We need the plate that a 1.75 kg toy-system robot arm stands on, free on a dry bench. Take the plate's centre as datum. All units press on from above, onto studs 4.88 mm across and 1.7 mm high, on an 8 mm grid whose first rows lie 4 mm from the centre lines.

The column's foot covers x -128 to 0, y 0 to 128. An air unit covers x -24 to 104, y 48 to 128. Two hubs cover x -128 to -64, y -112 to -72. A small spare plate covers x -24 to -8, y -32 to 32. The corner at +x, -y carries nothing. Units at the border of that free area can do with studs under part of their footprint. The arm turns about x -64, y 64 and must not tip over the nearest edge, which needs to be at least 60 mm from that axis. Stay inside a 300 mm square. One plate a year.

The units reach 128 mm from the centre, so a 255.8 mm square carries them all and puts the nearest edges 64 mm from the turning axis. For one plate I rout HIPS sheet. It cuts cleanly, comes flat, and needs no mould or large printer.

The plate lies on the bench along its whole underside, so it hardly bends, and 1.6 mm is enough. With the studs it is 3.3 mm high, and everything is cut from above in one set-up. Between two studs 8 - 4.88 = 3.12 mm remains, which lets a 3 mm cutter through.

Round the free corner, a quarter ring from 54 to 202 mm radius stays smooth. It runs under parts of some units, which keep their studs outside it. The spare plate loses the most: it keeps 5 of its 16 studs, at its +y end, which is enough as it carries nothing. The corners are rounded to 4 mm.

CAD program (build123d, mm):

```python
"""Baseplate."""

import math
from functools import cache
from build123d import *

PITCH = 8
PLAY = 0.2  # an element is this much short of its pitches
STUD_D = 4.88  # 0.08 tight between the walls and posts of the element above
STUD_H = 1.7
BASE_STUDS = 32
BASE_W = BASE_STUDS * PITCH
BASE_T = 1.6
BASE_CORNER = 4
ROAD_INNER_R = 54
ROAD_OUTER_R = 202
UP = (Align.CENTER, Align.CENTER, Align.MIN)


def row(count):
    """Places of count holes or studs about the middle."""
    return [(k - (count - 1) / 2) * PITCH for k in range(count)]


BASE_STUDS_AT = [(x, y, BASE_T) for x in row(BASE_STUDS) for y in row(BASE_STUDS) if not ROAD_INNER_R < math.hypot(x - BASE_W / 2, y + BASE_W / 2) < ROAD_OUTER_R]


@cache
def make_baseplate():
    with BuildPart() as part:
        with BuildSketch():
            RectangleRounded(BASE_W - PLAY, BASE_W - PLAY, BASE_CORNER)
        extrude(amount=BASE_T)
        with Locations(*BASE_STUDS_AT):
            Cylinder(STUD_D / 2, STUD_H, align=UP)
    return part.part


result = make_baseplate()
```
